Each of the robot's two blades grips its wafer by vacuum through a valve of its own. One block has to carry both valves and join them to the host's supply, -80 kPa and 15 L/min.

Datum: midway between the valves, on the face of the upright bracket that the block is screwed to. The valves sit on the block's front at x ±15 mm, each 15 x 28 mm with a 1.6 mm orifice. Their ports lie 4.5 mm below (supply) and 4.5 mm above (blade) the middle, each sealed by a 4 x 1 mm O-ring. Their M2.5 screws are at (-5, -10) and (5, 10) mm from each valve's middle.

M5 fittings point up: the inlet at x 0, 12 mm across flats; the switches at ±15 mm; the blades' filters at ±30 mm. The bracket runs on up behind them, and the valves' coils stand in front. M4 bolts pass at x ±39 mm, 12 mm up. Clean room; 300 a year.

Drilled passages replace a nest of tees and short tubes here. The block is 90 x 32 x 16 mm, milled from 6061-T6 and anodised.

One 5 mm gallery runs right through at the height of the valves' lower ports and feeds both. At the upper ports a short gallery comes in from each end and stops 10 mm from the middle, so the two blades' passages stay apart. Each short gallery joins its valve to a switch and a filter. All four mouths are tapped M6 for plugs, and 5 mm is already that thread's core size.

The galleries and fittings lie 7 mm from the back. The inlet's hexagon is 13.9 mm across its corners, so it just clears the bracket behind and leaves 2 mm to the coils' plane in front.

The valve ports are 2 mm, wider than the valves' 1.6 mm, so the block does not throttle them. The O-ring seats are 0.75 mm deep, which squeezes a 1 mm ring by a quarter.

The model, in FreeCAD:

```python
"""Vacuum manifold. One gallery feeds both valves; from each valve a short one leads to its switch's port and its blade's.

Drawn lying on its back: x across, y up the bracket, z out of it. The origin is on the bracket's face, at the middle of the block's lower edge, 14.5 mm below the brief's datum.
"""

import FreeCAD as App
import Part
from FreeCAD import Vector

DOWN = (0, 0, -1)
FRONT = (0, -1, 0)
SIDES = (-1, 1)


def both_sides(*points):
    return [(s * x, y) for s in SIDES for x, y in points]


def level(points, z):
    return [(x, y, z) for x, y in points]


PITCH = {2.5: 0.45, 3: 0.5, 4: 0.7, 5: 0.8, 6: 1}
CLEAR = {2.5: 2.9, 3: 3.4, 4: 4.5, 5: 5.5, 6: 6.6}
EDGE = 0.5
PASSAGE_D = 2
SEAL_D = 6.1
SEAL_DEPTH = 0.75
MANIFOLD_W = 90
MANIFOLD_H = 32
MANIFOLD_T = 16
MANIFOLD_BOLTS = both_sides((39, 26.5))
GALLERY_D, GALLERY_Z, SUPPLY_Y, OUTLET_Y, GALLERY_THREAD = 5, 7, 10, 19, 9  # the galleries' mouths are tapped M6 for plugs
VALVE_X = 15
FILTER_X = 30
PORT_THREAD = 5
MANIFOLD_PORTS = [(0, SUPPLY_Y)] + both_sides((VALVE_X, OUTLET_Y), (FILTER_X, OUTLET_Y))  # M5 in the top, and the gallery that each meets: inlet, switches, blades
VALVES = both_sides((VALVE_X, (SUPPLY_Y + OUTLET_Y) / 2))
VALVE_SCREWS = [(-5, -10), (5, 10)]
VALVE_PORTS = [(0, s * (OUTLET_Y - SUPPLY_Y) / 2) for s in SIDES]


def drill(shape, d, depth, mouths, way=DOWN):
    for mouth in mouths:
        shape = shape.cut(Part.makeCylinder(d / 2, depth, Vector(*mouth), Vector(*way)))
    return shape


def tap(shape, m, depth, mouths):
    """A blind thread, with its core hole three pitches deeper."""
    shape = drill(shape, m, depth, mouths)
    return drill(shape, m - PITCH[m], depth + 3 * PITCH[m], mouths)


def sealed_port(shape, x, y, z, depth):
    shape = drill(shape, PASSAGE_D, depth, [(x, y, z)])
    return drill(shape, SEAL_D, SEAL_DEPTH, [(x, y, z)])


def on_valves(points):
    return [(x + a, y + b) for x, y in VALVES for a, b in points]


half = MANIFOLD_W / 2
part = Part.makeBox(MANIFOLD_W, MANIFOLD_H, MANIFOLD_T, Vector(-half, 0, 0))
part = part.makeChamfer(EDGE, [e for e in part.Edges if e.BoundBox.ZLength > MANIFOLD_T / 2])
for s in SIDES:
    supply, outlet, inward = (s * half, SUPPLY_Y, GALLERY_Z), (s * half, OUTLET_Y, GALLERY_Z), (-s, 0, 0)
    part = drill(part, GALLERY_D, half, [supply], inward)
    part = drill(part, GALLERY_D, half - VALVE_X + GALLERY_D, [outlet], inward)
    part = drill(part, 6, GALLERY_THREAD, [supply, outlet], inward)
for x, y in MANIFOLD_PORTS:
    part = drill(part, 5 - PITCH[5], MANIFOLD_H - y, [(x, MANIFOLD_H, GALLERY_Z)], FRONT)
    part = drill(part, 5, PORT_THREAD, [(x, MANIFOLD_H, GALLERY_Z)], FRONT)
for x, y in on_valves(VALVE_PORTS):
    part = sealed_port(part, x, y, MANIFOLD_T, MANIFOLD_T - GALLERY_Z)
part = tap(part, 2.5, 6, level(on_valves(VALVE_SCREWS), MANIFOLD_T))
part = drill(part, CLEAR[4], MANIFOLD_T, level(MANIFOLD_BOLTS, MANIFOLD_T))

result = part
Part.show(result)
```
